The little finger of a robot's hand needs its last segment. Each robot has two such fingers, so 80 a year.

Zero is the hinge pin; the finger points down z and closes toward -x. The segment before it is 16 x 16 with round ends, and its fork has a 9.6 slot. At the finger's back (+x) a lip in that slot comes down to z 0 and stops the joint when it is straight; the lip is hollowed to a radius of 6.3 round the hinge. The hinge pin is 2 mm, fixed in the fork. The joint goes from straight to 80°.

A flat steel rod, 1 thick with a 3.8 eye, bends the joint. It lies at y 3.4 to 4.4 and pulls with up to about 60 N on a 1.5 pin, 8 long from y -3.5 to 4.5, which must be fast in the tip at (-3.2, -2.7).

All joints in this hand share one pattern, so also leave room for a 1.5 pin in the fork at (3.2, -2.7), and for a 3 mm spring centred at y -3.2. The tip should end about 18 beyond the hinge. People will touch it.

The joint end is a nest of small slots and arcs, which powder printing in PA12 makes without tooling. The two pin holes need better accuracy, so they are drilled in a jig: 2.1 for the hinge, which must turn freely, and 1.45 for the rod's pin, which must grip.

The body is a 16 x 16 capsule with edges rounded by 3.5, ending 18 mm beyond the hinge. At the joint it narrows to a 9 mm tongue, 0.3 clear on each side in the fork. Shoulders that followed the fork's round ends would run out to feather edges of about 18° on the finger's back, which can scratch a hand. Cut straight across where they are 1 mm thick beside the tongue, they would still thin away toward the finger's rounded side. So the shoulders are flat all the way and lie 8.5 mm beyond the hinge. The fork's ends reach 8 mm, so the tip folds to 80° with 0.5 mm to spare. The shoulders' outer corners are square and rounded by 0.3 mm, and so are the tongue's long corners. To let that rounding run all round, the tongue lies 0.4 mm below the finger's back, which leaves the fork's lip 1.3 mm to bear on.

On one side of the tongue a channel takes the rod, on the other the spring. Between them a web of 4.5 mm remains. The spring's channel stops short of the rod's pin, so that the tip holds 6.6 mm of it. The rod pulls 0.8 mm outside the web and tilts the pin: 60 / (1.5 x 6.6) = 6 MPa from the pull and 6 x 60 x (0.8 + 3.3) / (1.5 x 6.6²) = 23 MPa from the tilt make 29 MPa at the hole's edge. PA12 yields at about 45 MPa, so the hole holds, with a factor of about 1.6. An arc-shaped slot lets the fork's second pin sweep past as the joint bends.

The model, in FreeCAD:

```python
"""Short tip."""

import math
import FreeCAD as App
import Part
from FreeCAD import Vector

RANGES = {"swing": (-30, 150), "lift": (7, 117), "twist": (-90, 90), "elbow": (0, 110), "wrist": (-20, 100), "finger": (0, 80), "turn": (-60, 60), "nod": (-15, 15)}  # degrees; only the finger's range counts here
PLAY = 0.3
FINGER_W = 16
FINGER_T = 16
FINGER_TONGUE = 9
BLUNT = 0.3  # rounding of the shoulders' and the tongue's corners, which people touch
SHOULDER_Z = -FINGER_T / 2 - 0.5  # clear of the fork's round ends
TONGUE_X = FINGER_T / 2 - BLUNT - 0.1  # the tongue stands inside the shoulders' rounding
PIN_D = 2
HEEL_R = 6
PIN_PRESS = 0.05
PIN_PLAY = 0.1
CRANK = 4.2
ROD_PIN_D = 1.5
ROD_T = 1
ROD_EYE = 3.8
CRANK_X, CRANK_Z = (CRANK * f(math.radians(-RANGES["finger"][1] / 2)) for f in (math.cos, math.sin))
ROD_Y = FINGER_TONGUE / 2 - ROD_T - 0.1
CHANNEL_X = CRANK + ROD_EYE / 2 + PLAY
CHANNEL_Y = ROD_Y - PLAY
TONGUE_PINS = ((PIN_D + PIN_PLAY, 0, 0), (ROD_PIN_D - PIN_PRESS, -CRANK_X, CRANK_Z))
RETURN_D = 3
RETURN_Y = -3.2
FINGER_PITCH = 17
TIPS = {"Finger tip": 26, "Long tip": 30, "Short tip": 18}


def slab(x=(-600, 600), y=(-600, 600), z=(-600, 1600)):
    """A block between the given faces; those left out lie far away."""
    return Part.makeBox(abs(x[1] - x[0]), abs(y[1] - y[0]), abs(z[1] - z[0]), Vector(min(x), min(y), min(z)))


def capsule(z0, z1):
    """A finger's body, with the middles of its round ends at two heights."""
    r, y = FINGER_T / 2, -FINGER_W / 2
    top, bottom = max(z0, z1), min(z0, z1)
    a, b = Vector(r, y, top), Vector(-r, y, top)
    c, d = Vector(-r, y, bottom), Vector(r, y, bottom)
    outline = Part.Wire([
        Part.Arc(a, Vector(0, y, top + r), b).toShape(),
        Part.LineSegment(b, c).toShape(),
        Part.Arc(c, Vector(0, y, bottom - r), d).toShape(),
        Part.LineSegment(d, a).toShape(),
    ])
    body = Part.Face(outline).extrude(Vector(0, FINGER_W, 0))
    return body.makeFillet(3.5, [e for e in body.Edges if abs(e.CenterOfMass.y) > FINGER_W / 4])


def pin_hole(d, x=0.0, z=0.0):
    return Part.makeCylinder(d / 2, FINGER_PITCH, Vector(x, -FINGER_PITCH / 2, z), Vector(0, 1, 0))


def tongue_cuts(depth):
    """Heel and pin holes of a tongue whose pin is at the origin, the arc in which the fork's rod pin runs, and the channels for rod and spring."""
    half, r = FINGER_TONGUE / 2 + PLAY, ROD_PIN_D / 2 + PLAY
    heel = slab((-FINGER_T, FINGER_T), (-FINGER_W / 2, FINGER_W / 2), (0, FINGER_T)).cut(pin_hole(2 * HEEL_R))
    arc = slab((CRANK_X - 2 * r, CRANK + r), (-half, half), (CRANK_Z - r, FINGER_T))
    arc = arc.fuse(slab((CRANK, FINGER_T), (-half, half), (0, FINGER_T))).removeSplitter()
    arc = arc.cut(pin_hole(2 * (CRANK - r)))
    rod_side, spring_side = (CHANNEL_Y, half), (-half, RETURN_Y + RETURN_D / 2 + PLAY)
    channels = [slab((-CHANNEL_X, CHANNEL_X), rod_side, (-depth, FINGER_T)), slab((-FINGER_T, 0), rod_side, (-CRANK, FINGER_T))]
    channels += [slab((CRANK_X - 2 * r, CHANNEL_X), spring_side, (-depth, 0)), slab((-FINGER_T, CHANNEL_X), spring_side, (-1.5, FINGER_T))]
    return [heel, arc, *channels, *(pin_hole(*pin) for pin in TONGUE_PINS)]


length = TIPS["Short tip"]

body = capsule(0, FINGER_T / 2 - length)

tongue = slab((-TONGUE_X, TONGUE_X), (-FINGER_TONGUE / 2, FINGER_TONGUE / 2), (SHOULDER_Z - 1, FINGER_T / 2))
middle = (SHOULDER_Z - 1 + FINGER_T / 2) / 2
tongue = tongue.makeFillet(BLUNT, [e for e in tongue.Edges if abs(e.CenterOfMass.z - middle) < 0.01])

tip = body.cut(slab(z=(SHOULDER_Z, FINGER_T))).removeSplitter()  # flat shoulders, without feather edges
tip = tip.makeFillet(BLUNT, [e for e in tip.Edges if e.CenterOfMass.z > SHOULDER_Z - 0.01])
tip = tip.fuse(tongue).removeSplitter()
for cut in tongue_cuts(HEEL_R):
    tip = tip.cut(cut).removeSplitter()

result = tip
Part.show(result)
```
